Motion-capture cameras follow the lower leg of an exoskeleton by four reflective spheres, which this part carries. The laboratory fixes its outline at 88.9 x 152.4 mm, flat, and wants a pattern that looks different upside down or mirrored. Each sphere is 19 mm across, weighs 3 g and has an M3 thread in its foot. The plate is held by two pads of foam tape, 2 mm thick, 20 mm wide and 40 mm long, on the flat side of a 30 mm tube; from the plate's centre they lie 5 mm to the rear, 35 mm up and 35 mm down. Nothing behind the plate may touch the tube, and no shine may be taken for a marker. We use 60 a year, indoors.

Four spheres weigh 12 g, so stiffness in handling sets the thickness, not load. Sheet of 1.5 mm in 5052-H32 stays flat and light, and with no bends the plate is a single laser cut.

Three spheres stand on the centre line, at 70, 4 and -68 mm, and the fourth 27.75 mm to the front. The sphere off the line shows which side is the front, and the unequal gaps of 66 and 72 mm on the line tell top from bottom. The closest two still have about 9 mm between them, so the cameras see them apart.

The spheres are screwed on from behind through 3.4 mm holes. An M3 button head is 1.65 mm high and fits in the 2 mm that the tape leaves, and all four holes miss the tape pads. Five more holes of 4.5 mm are spare.

Matt anodising keeps the surface from glaring.

The model, in CadQuery:

```python
"""Shank marker plate."""

import cadquery as cq

CLEAR = {3: 3.4, 4: 4.5, 5: 5.5}
PLATE_W = 88.9
PLATE_H = 152.4
PLATE_T = 1.5
PLATE_HOLE_X, PLATE_HOLE_D = 31.75, 4.5
SHANK_MARKERS = [(0, 70), (0, 4), (-PLATE_HOLE_X + 4, 2), (0, -68)]
SHANK_SPARE = [(k * PLATE_HOLE_X, y) for k in (-1, 1) for y in (69, -62)] + [(PLATE_HOLE_X, -2)]

plate = (
    cq.Workplane("XY")
    .rect(PLATE_W, PLATE_H)
    .extrude(PLATE_T)
    .edges("|Z")
    .fillet(1)
)
markers = cq.Workplane("XY").pushPoints(SHANK_MARKERS).circle(CLEAR[3] / 2).extrude(PLATE_T)
spare = cq.Workplane("XY").pushPoints(SHANK_SPARE).circle(PLATE_HOLE_D / 2).extrude(PLATE_T)

result = plate.cut(markers).cut(spare)
```
